- Covers the right rear of a benchtop unit, round the sockets of its controller board.
- x from the middle, y from the unit's front, z from the bench, in mm.
- Sockets at z 48.5: power at y 363 and USB at y 393, each needing an opening 15 wide and 16 high; serial at y 423, 18 round. The board takes the plugs' force. Its edge is at x 117, its underside at z 40.
- Side cover above: lower edge z 67, rear end y 465. Two of its screws, at y 476, have heads out to x 100.2 and are to be hidden but reachable.
- Rear housing: back y 509, top z 166, right edge of its top x 94.7. Its side return has its outer face at x 118.5, with M3 threads at y 500, z 36.5 and 156.
- Side skirt: ends at y 340.5.
- Right wall: outer face x 95. The board passes through an opening in it, from y 342 to 494 and z 37 to 67. A screw at y 470, z 30.5 has its head out to x 97.2.
- 70% ethanol. 500 a year.

The side cover takes the upper front of this area, which leaves an L: a low strip past the sockets and a full-height part behind y 465.5. Both edges keep 0.5 mm from the cover. The tall part also hides the cover's two screws.

It is 1.5 mm 5052-H32, laser-cut, bent and powder-coated. Laser cutting puts all three socket openings in the same blank as the outline.

Two M3 screws at y 500 hold the panel to the rear housing, so the strip reaches 159 mm forward without a fastening. Its lower edge is therefore bent inward by 22 mm, which stiffens it and closes most of the underside. The front end is bent in as well and stops 1 mm from the wall: if a plug misses its socket and pushes the strip, the wall stops it.

The top is bent over to x 95.3, level with the housing's top and 0.6 mm from it.

CAD program (build123d, mm):

```python
"""Socket panel."""

from build123d import *

SUB = Mode.SUBTRACT
UP, DOWN, RIGHT, LEFT, REAR, FRONT = (0, 0, 1), (0, 0, -1), (1, 0, 0), (-1, 0, 0), (0, 1, 0), (0, -1, 0)
BOTH = (-1, 1)
WASHER = {3: 0.5, 4: 0.8}
Y_ARM, Y_IN, Y_OUT = 89, 252, 383  # middle of the plate under the arm, in the input bay and in the output bay
X_READER = -220
SHEET, SIDE_T, HALF = 1.5, 3, 95  # panels, walls, half the width over the walls
Y_FRONT, Y_BACK = 17.5, 509
FLOOR_Z0, FLOOR_Z1, EDGE_Z = 26, 34, 30.5  # the floor, and the screws into its edges
FOOT_H = 12
FEET = [(x, y) for x in (-81, 81) for y in (40, 452)]
SOCKET_Y0 = 341
SOCKET_Z0 = 30
SOCKETS, SOCKET_Z = {"power": 363, "usb": 393, "serial": 423}, 48.5
WALL = 3
CORNER = 5
X_RIGHT = 120
X_BULGE = 127
Y_SEAM = 205
Y_COVER_END = 465
Z_HEM = 67
STUDS = [(x, z) for x in (-58, 58) for z in (85, 128)]
DOCK_T = 2
DOCK_RISE = 5
DOCK_WASHER = (16, 1.2)
CUP_X = -188
CUP_Y = (24, 348)
DECK_LEDGE = 164.5
BAY_L = 138
BAY_W = 115
Z_HOUSING = DECK_LEDGE + SHEET
PAWL_WEB = 138.5
PAWL_SETTER = (87, 9.5)  # the set screw that stops the shut pawl, and so sets its tip to a gauge
PULL_SOLENOID_HOLES = 15  # between the two holes, along x
SOLENOID_STROKE, SOLENOID_EYE, LINK_PIN = 1.7, 23.3, 2  # the part of the stroke that is used; the cross hole, drawn in
SOLENOID_Z = PAWL_WEB + LINK_PIN / 2 - SOLENOID_EYE - SOLENOID_STROKE
MAG_T = 2
BORE_L = 128.8
MAG_Z0 = 188
MAG_X = BORE_L / 2 + MAG_T
FOOT_X = (46, 64)
FOOT_Y = 53.5
BAR_X = BAY_L / 2 - 0.2
BAR_Y = BAY_W / 2 - 0.25
CROSSBAR = (72, 184.5)
HOOK_PIVOT = (51.5, 162.5)
HANDLE_Z = 471
PIVOT_L = 4
RAIL_X = -46
RAIL_Y = 236
RAIL_H = 24
BLOCK_HOLES = (19, 15)
OVERRUN = 2
SHUTTLE_Z0, SHUTTLE_Z1, SHUTTLE_HALF, Y_SCREW_Z = FLOOR_Z1 + RAIL_H, FLOOR_Z1 + RAIL_H + 5, 33, 82
Y_STOPS = (Y_ARM - OVERRUN - SHUTTLE_HALF, Y_OUT + OVERRUN + SHUTTLE_HALF)
NUT_BLOCK = 24
LIFT_ROD_Y = 31
LIFT = 53.5
NEST_Z0 = 119
NEST_Z1 = 125
NUT_FLANGE = 3.5
NEMA17 = 15.5
RAM_Z0 = SHUTTLE_Z1 + 0.3 + NUT_FLANGE
LIFT_STOP_Z, STOP_WASHER = NEST_Z0 - 26, (12, 1)  # the shoulders under the lift's bushes, and what meets them
NEST_SINK, HEAD_SINK = (8.5, 2.5), (6.5, 1.8)  # counterbores: the guide rods float on their screws until these are tightened
BEAM_T = 6
END_T = 8
BEAM_Y = (27, 151)
ARM_X = (-266, 80)
ARM_RODS, X_SCREW, X_STOPS = [(41, 181), (140, 176)], (131.5, 196), (X_READER - 3, 3)
SLAB_X = (33, 63)
HEAD_Z0 = 150
ROOF_Z = (174, 179)
DROP_X = 48
DROP_Y = 96
DROP_RODS = (74, 118)
GRIP_Z = 161
GRIP_WALL = (103, 109)
JAW_IN = 27
JAW_FLAG = (-26.5, 165)
LINK_L = 20
LINK_T = 2
STANDOFF = 10
CHAIN_X = 28.5
BRACKET_Y = 72
TRAY_X = -92
TRAY_Y = (44, 52)
TRAY_Z = (194, 200)
CLIP_LEGS = 2.4
CLIP_GRIP = CLIP_LEGS + WASHER[4]
BOARD_Y = (280, 346, 490)
BOARD_Z = 40
BOARD_T = 1.6
BOARD_HOLES = [(44, 285), (85, 285), (86, 372), (86, 408), (44, 485), (86, 485)]


def at(point, way=UP, x=None):
    """A place whose z axis points along way."""
    return Plane(point, x_dir=x, z_dir=way).location


def pair(x, y, z, way=UP):
    """Four places, mirrored in x and y."""
    return [at((i * x, j * y, z), way) for i in BOTH for j in BOTH]


def flange_of_motor(place, half=NEMA17):
    return [place * p for p in pair(half, half, 0)]


HERE, SHUTTLE, CARRIAGE = [Pos()], Pos(0, Y_IN), Pos(X_READER, 0)
BAYS = [Pos(0, Y_IN), Pos(0, Y_OUT)]
SIDES = [bay * Rot(Z=turn) for bay in BAYS for turn in (0, 180)]  # right then left, or rear then front, of each bay
JAWS = [CARRIAGE * Pos(0, Y_ARM) * Rot(Z=turn) for turn in (0, 180)]
CUPS = [Pos(CUP_X, y, DOCK_T) for y in CUP_Y]
Y_MOTOR = at((RAIL_X, Y_STOPS[1] + SIDE_T, Y_SCREW_Z), FRONT)
X_MOTOR = at((ARM_X[0] - END_T, *X_SCREW), RIGHT)
FLOOR_END, SHUTTLE_END = at((CHAIN_X, 220, FLOOR_Z1), UP, FRONT), at((CHAIN_X, -19, SHUTTLE_Z1), UP, FRONT)
TRAY_END, CARRIAGE_END = (at((x, y, sum(TRAY_Z) / 2), REAR, RIGHT) for x, y in ((TRAY_X + 12, TRAY_Y[1]), (0, BRACKET_Y + STANDOFF)))
CHAIN_ENDS = [FLOOR_END, SHUTTLE * SHUTTLE_END, TRAY_END, CARRIAGE * CARRIAGE_END]
SCREWS = {
    "Foot screw": ("ISO4762 M5x25", [at((x, y, FOOT_H - 3.4), DOWN) for x, y in FEET], HERE),
    "Wall screw": ("ISO7380 M4x10", [at((HALF, y, EDGE_Z), RIGHT) for y in (70, 190, 310, 470)] + [at((-HALF, 430, EDGE_Z), LEFT)], HERE),
    "Angle screw": ("ISO7380 M4x12", [at((-HALF - DOCK_T, y, EDGE_Z), LEFT) for y in (70, 190, 310)], HERE),
    "Dock screw": ("ISO4762 M4x8", [at((-110, y, 2 * DOCK_T + DOCK_RISE + DOCK_WASHER[1])) for y in (40, 330)], HERE),
    "Cup screw": ("ISO10642 M3x8", [at((i * 16.5, -i * 16.5, -DOCK_T), DOWN) for i in BOTH], CUPS),
    "Rail screw": ("ISO4762 M4x16", [at((RAIL_X, RAIL_Y - 150 + 60 * i, FLOOR_Z1 + 9.7)) for i in range(6)], HERE),
    "Bracket screw": ("ISO4762 M4x10", [at((RAIL_X + i * 11, y, FLOOR_Z1 + SIDE_T)) for y in (Y_STOPS[0] - 20, Y_STOPS[1] + 20) for i in BOTH], HERE),
    "Shuttle motor screw": ("ISO4762 M3x6", flange_of_motor(Y_MOTOR * Pos(Z=SIDE_T)), HERE),
    "Board screw": ("ISO4762 M3x12", [at((x, y, BOARD_Z + BOARD_T)) for x, y in BOARD_HOLES], HERE),
    "Shield screw": ("ISO7380 M4x8", [at((CHAIN_X, y, FLOOR_Z1 + SHEET)) for y in (305, 470)], HERE),
    "Solenoid screw": ("ISO7380 M3x5", [at((HALF + WASHER[3], 0, SOLENOID_Z + i * PULL_SOLENOID_HOLES / 2), RIGHT) for i in BOTH], SIDES),
    "Deck screw": ("ISO7380 M4x10", [at((i * HALF, y, 159.5), (i, 0, 0)) for i in BOTH for y in (185, 318, 440)], HERE),
    "Pawl block screw": ("ISO4762 M3x16", [at((87, i * 15, DECK_LEDGE)) for i in BOTH], SIDES),
    "Pawl set screw": ("ISO4026 M3x16", [at((*PAWL_SETTER, PAWL_WEB + 16))], SIDES),
    "Beam screw": ("ISO7380 M3x10", [at((i * HALF, y, z), (i, 0, 0)) for y in (24, 154) for i in BOTH for z in (128, 152)], HERE),
    "End plate screw": ("ISO10642 M3x12", [at((x, y, z), way) for y, way in ((BEAM_Y[0] - BEAM_T, FRONT), (BEAM_Y[1] + BEAM_T, REAR))
                                           for x in (ARM_X[0] - END_T / 2, ARM_X[1] + END_T / 2) for z in (168, 186)], HERE),
    "Arm rod screw": ("ISO10642 M4x16", [at((x, y, z), way) for x, way in ((ARM_X[0] - END_T, LEFT), (ARM_X[1] + END_T, RIGHT)) for y, z in ARM_RODS[x > 0:]], HERE),
    "Arm rod setting screw": ("ISO7380 M4x16", [at((ARM_X[1] + END_T, *ARM_RODS[0]), RIGHT)], HERE),  # floats in its hole, so that the rods are set parallel
    "Arm motor screw": ("ISO4762 M3x12", flange_of_motor(X_MOTOR * Pos(Z=END_T)), HERE),
    "Stop screw": ("ISO4762 M4x5", [at((x, BEAM_Y[1], 185), FRONT) for x in (X_STOPS[0] + SLAB_X[0] - 3.5, X_STOPS[1] + SLAB_X[1] + 3.5)], HERE),  # beside the lead screw
    "Panel screw": ("ISO7380 M4x8", [at((x, y, FLOOR_Z0 - SHEET), DOWN) for x, y in ((-15, 32), (45, 32), (80, 95), (80, 165), (80, 215), (80, 290))], HERE),
    "Housing top screw": ("ISO7380 M3x8", [at((i * 40, 452, Z_HOUSING)) for i in BOTH], HERE),
    "Housing rear screw": ("ISO7380 M4x8", [at((i * 60, Y_BACK, EDGE_Z), REAR) for i in BOTH], HERE),
    "Socket panel screw": ("ISO7380 M3x6", [at((X_RIGHT, 500, z), RIGHT) for z in (36.5, 156)], HERE),
    "Front panel screw": ("ISO7380 M4x10", [at((i * 78, Y_FRONT, 133), FRONT) for i in BOTH], HERE),
    "Front cover screw": ("TAPPING 4.2x13", [at((x, Y_FRONT + SHEET, z), REAR) for x, z in STUDS], HERE),
    "Side cover screw": ("ISO7380 M4x10", [at((HALF + WALL, y, z), RIGHT, way) for y, way in ((Y_SEAM - 11, REAR), (Y_COVER_END + 11, FRONT)) for z in (95, 135)], HERE),
    "Corner cover screw": ("ISO7380 M4x10", [at((HALF + WALL, y, Z_HEM - 10), RIGHT, UP) for y in (50, 170)], HERE),
    "Corner top screw": ("ISO4762 M4x14", [at((ARM_X[1], 92, 209), LEFT)], HERE),
    "Left cover screw": ("ISO4762 M4x10", [at((-HALF - WALL, y, 115), LEFT) for y in (180, 340, 445)], HERE),
    "Shuttle screw": ("ISO4762 M5x12", [Pos(RAIL_X) * p for p in pair(*BLOCK_HOLES, SHUTTLE_Z1)], [SHUTTLE]),
    "Nut block screw": ("ISO10642 M4x12", [at((RAIL_X, i * 6, SHUTTLE_Z0), DOWN) for i in BOTH], [SHUTTLE]),
    "Shuttle nut screw": ("ISO4762 M3x10", [at((RAIL_X + i * 8, -NUT_BLOCK / 2 - NUT_FLANGE, Y_SCREW_Z), FRONT) for i in BOTH], [SHUTTLE]),
    "Lift motor screw": ("ISO10642 M3x8", pair(NEMA17, NEMA17, SHUTTLE_Z1), [SHUTTLE]),
    "Guide screw": ("ISO4762 M4x12", pair(10.5, 39, SHUTTLE_Z0, DOWN), [SHUTTLE]),
    "Lift nut screw": ("ISO7380 M3x10", [at((0, i * 8, RAM_Z0 - NUT_FLANGE), DOWN) for i in BOTH], [SHUTTLE]),
    "Ram screw": ("ISO10642 M3x16", [at((i * 8.8, 0, NEST_Z1)) for i in BOTH], [SHUTTLE]),
    "Nest screw": ("ISO7380 M4x12", [at((0, i * LIFT_ROD_Y, NEST_Z1 - NEST_SINK[1])) for i in BOTH], [SHUTTLE]),
    "Lift stop screw": ("ISO7380 M4x8", [at((0, i * LIFT_ROD_Y, LIFT_STOP_Z - LIFT - STOP_WASHER[1]), DOWN) for i in BOTH], [SHUTTLE]),
    "Arm nut screw": ("ISO4762 M3x10", [at((SLAB_X[0] - NUT_FLANGE, X_SCREW[0], X_SCREW[1] + i * 8), LEFT) for i in BOTH], [CARRIAGE]),
    "Drop motor screw": ("ISO4762 M2.5x8", flange_of_motor(Pos(DROP_X, DROP_Y, ROOF_Z[1]), 11.5), [CARRIAGE]),
    "Cable bracket screw": ("ISO7380 M3x8", [at((SLAB_X[0] - SHEET, 58, z), LEFT) for z in (178.5, 186.5)], [CARRIAGE]),
    "Carriage clip screw": ("ISO7380 M4x8", [at((-44, BRACKET_Y, 199), FRONT, RIGHT)], [CARRIAGE]),
    "Wall clip screw": ("ISO7380 M4x10", [at((HALF, 120, 135), RIGHT, FRONT)], HERE),
    "Floor clip screw": ("ISO7380 M4x8", [at((55, y, FLOOR_Z1 + CLIP_GRIP), UP, RIGHT) for y in (250, 170)], HERE),
    "Chain screw": ("ISO10642 M3x8", [at((i * LINK_L / 4, 0, LINK_T)) for i in BOTH], CHAIN_ENDS),
    "Tray screw": ("ISO4762 M3x16", [at((ARM_X[1] + END_T, y, sum(TRAY_Z) / 2), RIGHT) for y in (60, 105)], HERE),
    "Drop rod screw": ("ISO7380 M3x8", [at((DROP_X, y, HEAD_Z0 + HEAD_SINK[1]), DOWN) for y in DROP_RODS], [CARRIAGE]),
    "Flag screw": ("ISO4762 M3x6", [at((JAW_FLAG[0], JAW_IN, JAW_FLAG[1]), FRONT)], JAWS[:1]),
    "Grip motor screw": ("ISO4762 M2x8", flange_of_motor(at((0, GRIP_WALL[1], GRIP_Z), REAR), 8), [CARRIAGE]),
    "Channel screw": ("ISO4762 M3x8", [at((x, j * FOOT_Y, MAG_Z0 + MAG_T)) for x in FOOT_X for j in BOTH], SIDES),
    "Crossbar screw": ("ISO4762 M3x16", [at((i * CROSSBAR[0], BAR_Y, CROSSBAR[1]), REAR) for i in BOTH], SIDES),
    "Hook screw": ("ISO4026 M4x5", [at((i * (BAR_X - 0.5), *HOOK_PIVOT), (i, 0, 0)) for i in BOTH], SIDES),
    "Handle screw": ("ISO7380 M4x6", [at((MAG_X + PIVOT_L, 0, HANDLE_Z), RIGHT)], SIDES),
}
CLEARANCE = {2: 2.4, 2.5: 2.9, 3: 3.4, 4: 4.5, 5: 5.5}


def screw_size(standard):
    kind, size = standard.split()
    return kind, *map(float, size.lstrip("M").split("x"))


def block(x0, x1, y0, y1, z0, z1, mode=Mode.ADD):
    with Locations(((x0 + x1) / 2, (y0 + y1) / 2, (z0 + z1) / 2)):
        Box(abs(x1 - x0), abs(y1 - y0), abs(z1 - z0), mode=mode)


def pin(d, z0, z1, places=HERE, mode=Mode.ADD):
    with Locations(*[p * Pos(Z=(z0 + z1) / 2) for p in places]):
        Cylinder(d / 2, abs(z1 - z0), mode=mode)


def drill(places, d, depth):
    pin(d, -depth, 0, places, SUB)


def clear(name, places=None):
    """Clearance holes for these screws."""
    kind, d, length = screw_size(SCREWS[name][0])
    drill(places or SCREWS[name][1], CLEARANCE[d], length)
    if kind == "ISO10642":
        with Locations(*(places or SCREWS[name][1])):
            Cone(0, 1.12 * d, 1.12 * d, align=(Align.CENTER, Align.CENTER, Align.MAX), mode=SUB)


def prism(plane, points, start, end, radius=0):
    """A third number in a point is that corner's own radius."""
    with BuildPart() as solid:
        with BuildSketch(plane.offset(start)) as outline:
            Polygon(*[p[:2] for p in points], align=None)
            for u, v, *own in points:
                if own or radius:
                    fillet(outline.vertices().sort_by_distance((u, v, 0))[0], *own or [radius])
        extrude(amount=end - start, dir=plane.z_dir)
    return solid.part


def strip(plane, points, start, end, t=SHEET, radius=None):
    """Sheet that is bent along this middle line, with an inner radius of one thickness."""
    with BuildPart() as solid:
        with BuildSketch(plane.offset(start)):
            with BuildLine():
                FilletPolyline(*points, radius=(radius or t) + t / 2)
            trace(line_width=t)
        extrude(amount=end - start, dir=plane.z_dir)
    return solid.part


XZ = Plane((0, 0, 0), x_dir=RIGHT, z_dir=FRONT)  # offsets count toward the front

x, y0, y1 = X_RIGHT - SHEET / 2, SOCKET_Y0 + SHEET / 2, Y_COVER_END + 0.5
with BuildPart() as panel:
    block(X_RIGHT - SHEET, X_RIGHT, SOCKET_Y0 + 3 * SHEET, Y_BACK, SOCKET_Z0 + 2 * SHEET, Z_HOUSING - 2 * SHEET)
    add(prism(Plane.YZ, [(300, Z_HEM - 0.5), (y1, Z_HEM - 0.5), (y1, 200), (300, 200)], HALF, X_BULGE, CORNER), mode=SUB)
    add(strip(XZ, [(x, 150), (x, Z_HOUSING - SHEET / 2), (HALF + 0.3, Z_HOUSING - SHEET / 2)], -y1, -Y_BACK))
    add(strip(XZ, [(x, 50), (x, SOCKET_Z0 + SHEET / 2), (HALF + 3, SOCKET_Z0 + SHEET / 2)], -SOCKET_Y0 - 3 * SHEET, -BOARD_Y[2]))
    add(strip(Plane.XY, [(x, 355), (x, y0), (HALF + 1, y0)], SOCKET_Z0 + 3 * SHEET, Z_HEM - 0.5))
    block(X_RIGHT - SHEET, X_RIGHT, BOARD_Y[2] + 2, Y_BACK, SOCKET_Z0, 50)
    with BuildSketch(Plane.YZ.offset(X_RIGHT)):
        with Locations((SOCKETS["power"], SOCKET_Z), (SOCKETS["usb"], SOCKET_Z)):
            Rectangle(15, 16)
        with Locations((SOCKETS["serial"], SOCKET_Z)):
            Circle(9)
    extrude(amount=-SHEET, mode=SUB)
    clear("Socket panel screw")

result = panel.part
```
